On a roller table for saws, an upright 35 mm spindle carries a roller that keeps stock in line. This part holds the spindle over the centre of one side rail and ties it to the other rail, 720 mm away, so that neither rail is twisted. It rests on 8 mm plates on both rails, and heights count from their tops. The stock runs 68.5 mm up, and carrying rollers leave 90 mm free on either side of its centre line. At the far rail one M10 socket screw, with a 20 mm washer, goes down through it and is tightened from above. Stock pushes the spindle outward with 500 N, up to 313 mm up. Coolant drips on it all day. Quantity: 450 a year.

A 50 × 50 × 3 mm square tube in S235 stays 18.5 mm under the stock and gives the spindle two walls to be welded to. The holes for it are 35.2 mm, enough to slide it in.

Those holes make the weakest section. With only the side walls and strips beside the holes counted, about 3.1 cm³ is left, and 500 N × 288 mm to the tube's middle gives 46 MPa.

The screw at the far end sits on the tube's floor, where a closed top would hide it. That end is therefore cut at 45°, down to a blunt nose 15 mm high. The top wall stops short of the washer and a key drops straight in. The 11 mm screw hole goes through the floor only.

The tube is 762 mm long and open at both ends, so coolant runs out. It is sawn with one mitre, and the holes and nose are milled.

The model, in CadQuery:

```python
"""Guide carrier."""

from math import radians, tan
import cadquery as cq

BOX_WALL, BOX_R = 3, 6
M10_CLEAR = 11
RAIL_X = 360
CARRIER, CARRIER_OUT, CARRIER_NOSE_OUT, CARRIER_NOSE, CARRIER_MITRE = 50, 24, 18, 15, 45
SPINDLE_SEAT = 35.2


def box_section(plane, width, height, length):
    outer = plane.rect(width, height).extrude(length).edges("|X").fillet(BOX_R)
    inner = (
        plane.rect(width - 2 * BOX_WALL, height - 2 * BOX_WALL)
        .extrude(length)
        .edges("|X")
        .fillet(BOX_R - BOX_WALL)
    )
    return outer.cut(inner)


nose = RAIL_X + CARRIER_NOSE_OUT
slope = (CARRIER - CARRIER_NOSE) * tan(radians(CARRIER_MITRE))

carrier = box_section(
    cq.Workplane("YZ", origin=(-RAIL_X - CARRIER_OUT, 0, CARRIER / 2)),
    CARRIER,
    CARRIER,
    RAIL_X + CARRIER_OUT + nose,
)
mitre = (
    cq.Workplane("XZ")
    .polyline([(nose, CARRIER_NOSE), (nose, CARRIER), (nose - slope, CARRIER)])
    .close()
    .extrude(CARRIER / 2, both=True)
)
spindle_seat = cq.Workplane("XY").center(-RAIL_X, 0).circle(SPINDLE_SEAT / 2).extrude(CARRIER)
bolt_hole = cq.Workplane("XY").center(RAIL_X, 0).circle(M10_CLEAR / 2).extrude(CARRIER)

result = carrier.cut(mitre).cut(spindle_seat).cut(bolt_hole)
```
